- 100 a year, for a survey boat. The part closes the battery bay from a 222 mm long block of flotation foam, poured against its aft face up to z = 170.
- Datum: centre line y = 0, keel z = 0; mm.
- Hull inside (ASA): z = 2 at the keel, rising 13° to about y = ±228, z = 54, then out to ±257 at z = 161 and nearly upright above.
- Overhead, an instrument well: underside z = 188, walls at y = ±133. Handle recesses start at about y = ±205.
- Cable grommets for 35 mm holes at y = ±165, z = 194.
- Forward face carries, on M4 screws: sounder, 0.32 kg, y = ±72, z = 115; fuse, y = -179 and -121, z = 105; compass, y = 141 and 189, z = 110.
- If the bay floods, no water may pass below z = 174.

The foam does most of the work here. Once it has risen and bonded, the panel is the skin of a thick block, so 1 mm of ABS is enough to carry a 0.32 kg sounder. Before that it is floppy and has to be held true while it is bonded in, and then backed from the battery bay until the foam has set, or the rising foam bows it forward. ABS bonds to the ASA hull, and a flat profile is cut by laser.

The edge follows the hull's inside with a glue line of 0.15 mm. The top runs at z = 174, which is 4 mm over the foam and 14 under the well.

Cables have to pass higher than that, and the only room is between the well and the handle recesses. Two ears, 50 mm wide, stand there from y = 140 to 190 and reach z = 219. The lowest point of each 35 mm hole is at z = 176.5, so the panel is unbroken up to its top edge except for the six 4.5 mm screw holes, which blind inserts close.

The model, in build123d:

```python
"""Fore bulkhead, drawn flat: its own x is the boat's y, its own y is the boat's z, and its thickness runs aft from the forward face at z = 0."""

import math
from build123d import *

def tan(degrees):
    return math.tan(math.radians(degrees))


def polar(r, degrees):
    return r * math.cos(math.radians(degrees)), r * math.sin(math.radians(degrees))


WALL = 2
BOND = 0.15                                 # glue line
PASTE = 1.5                                 # least gap where the deck is bonded on: it takes up the scatter of both shells
SHEER_Z, SHEER_RISE = 172, 1                # top of the rub rail at the bow; degrees that it rises aft
LAP, LAP_DRAFT = 20, 1.2                    # the deck's skirt laps over the hull's edge
HULL_RIM = -2
HEADINGS = (90, 61, 11, -2.5, -90)
SHEER_POINTS = ((6, 0), (6, 38), (251, 255), (467, 266), (1044, 0))
HULL_FLARES = (20, 22, 24, 15, 4)
CHINE_R = 8
KEEL_R = 22
MOUTH_R = 6
STEM_Z, STEM_RUN, STEM_POWER = 142, 215, 2  # the keel sweeps up to the stem
DEADRISE, BOW_DEADRISE = 13, 30             # degrees
BOW_VEE_X, BOW_VEE_FORE, BOW_VEE_AFT = 130, 190, 370
SHEER = Plane.XY.offset(SHEER_Z).rotated((0, -SHEER_RISE, 0))
PUMP_Y = 135
PUMP_Z = 56
HANGER_Y, HANGER_T = 42, 3.42
POCKET_W = 98
POCKET_Z = PUMP_Z + HANGER_Y + HANGER_T
POCKET_DRAFT = 4
POCKET_R = 5
BULKHEAD_T, BULKHEAD_X = 1, (531, 754)      # their forward faces; they are the skins of the foam between them
BULKHEAD_TOP = 174
HARNESS_Y, HARNESS_Z, HARNESS_EAR_W = 165, 194, 50  # the harness passes over the foam, under the side decks, with its plugs on
HARNESS_GROMMET = (35, 30, 40)
SOUNDER, FUSE, COMPASS = (0, 115, 130, 80, 36, 144), (-150, 105, 44, 30, 22, 58), (165, 110, 34, 30, 14, 48)
BOX_SCREWS = [(y + i * pitch / 2, z) for y, z, *_, pitch in (SOUNDER, FUSE, COMPASS) for i in (-1, 1)]


def crossing(p, a, q, b):
    """Where the line through p with heading a meets the line through q with heading b."""
    (ux, uy), (vx, vy) = polar(1, a), polar(1, b)
    t = ((q[0] - p[0]) * vy - (q[1] - p[1]) * vx) / (ux * vy - uy * vx)
    return p[0] + t * ux, p[1] + t * uy


def rounded(corners):
    """The face inside corners (x, y, radius)."""
    with BuildSketch(mode=Mode.PRIVATE) as outline:
        Polygon(*[c[:2] for c in corners], align=None)
        for x, y, r in corners:
            if r:
                fillet(outline.vertices().sort_by_distance((x, y, 0))[0], r)
    face = outline.face()
    return face if face.normal_at().Z > 0 else -face


def flank_plane(lean, start=0, margin=0):
    """The starboard flank's plane, with its normal outboard."""
    nx, ny = polar(1, HEADINGS[3] + 90)
    x, y = SHEER_POINTS[3]
    return Plane(SHEER.location * Plane((x - margin * nx, y - margin * ny, start), z_dir=(nx, ny, tan(lean))).location)


def plane_y(plane, x, z):
    o, n = plane.origin, plane.z_dir
    return o.Y - (n.X * (x - o.X) + n.Z * (z - o.Z)) / n.Y


KNUCKLE = WALL + PASTE + (HULL_RIM + LAP) * tan(LAP_DRAFT)   # how far inside the sheer outline the hull's flare starts
HULL_FLANK = flank_plane(-HULL_FLARES[3], -LAP, KNUCKLE)


def bottom_z(x, y):
    """Height of the V bottom, which deepens toward the forefoot."""
    keel = STEM_Z * max(1 - x / STEM_RUN, 0) ** STEM_POWER
    reach = (x - BOW_VEE_X) / (BOW_VEE_AFT if x > BOW_VEE_X else BOW_VEE_FORE)
    rise = DEADRISE + (BOW_DEADRISE - DEADRISE) * (1 + math.cos(math.pi * min(abs(reach), 1))) / 2
    return keel + abs(y) * tan(rise) - KEEL_R * (math.hypot(1, tan(rise)) - 1)


def bottom_point(x, y, inset):
    """(y, z) of the bottom, moved in square to its face."""
    along, across = bottom_z(x + 0.5, y) - bottom_z(x - 0.5, y), bottom_z(x, y + 1) - bottom_z(x, y)
    return y, bottom_z(x, y) + inset * math.sqrt(1 + along ** 2 + across ** 2)


x = BULKHEAD_X[0]
fore = True

gap, aft = WALL + BOND, x + BULKHEAD_T
sheer = SHEER_Z + x * tan(SHEER_RISE)
hull_side, band = HULL_FLANK.offset(-gap), flank_plane(0, 0, KNUCKLE + gap)
keel = bottom_point(x, 0, gap)
chine = crossing(keel, DEADRISE, (plane_y(hull_side, aft, 100), 100), 90 - HULL_FLARES[3])
beam = plane_y(band, aft, sheer)
half = [(*keel, KEEL_R)]
if not fore:
    for way in (-1, 1):
        corner = (PUMP_Y + way * (POCKET_W / 2 + gap), POCKET_Z + gap)
        half += [(*crossing(keel, DEADRISE, corner, 90 + way * POCKET_DRAFT), MOUTH_R), (*corner, POCKET_R)][::-way]
half += [(*chine, CHINE_R), (beam, sheer - LAP + 1, 0), (beam, BULKHEAD_TOP, 0)]
for way in (1, -1):
    half += [(HARNESS_Y + way * HARNESS_EAR_W / 2, z, r) for z, r in ((BULKHEAD_TOP, 12), (HARNESS_Z + HARNESS_EAR_W / 2, 22))][::way]
with BuildPart() as panel:
    with BuildSketch():
        add(rounded(half + [(-y, z, r) for y, z, r in half[:0:-1]]))
        with Locations((-HARNESS_Y, HARNESS_Z), (HARNESS_Y, HARNESS_Z)):
            Circle(HARNESS_GROMMET[0] / 2, mode=Mode.SUBTRACT)
        if fore:
            with Locations(*BOX_SCREWS):
                Circle(2.25, mode=Mode.SUBTRACT)
    extrude(amount=BULKHEAD_T)

result = panel.part
```
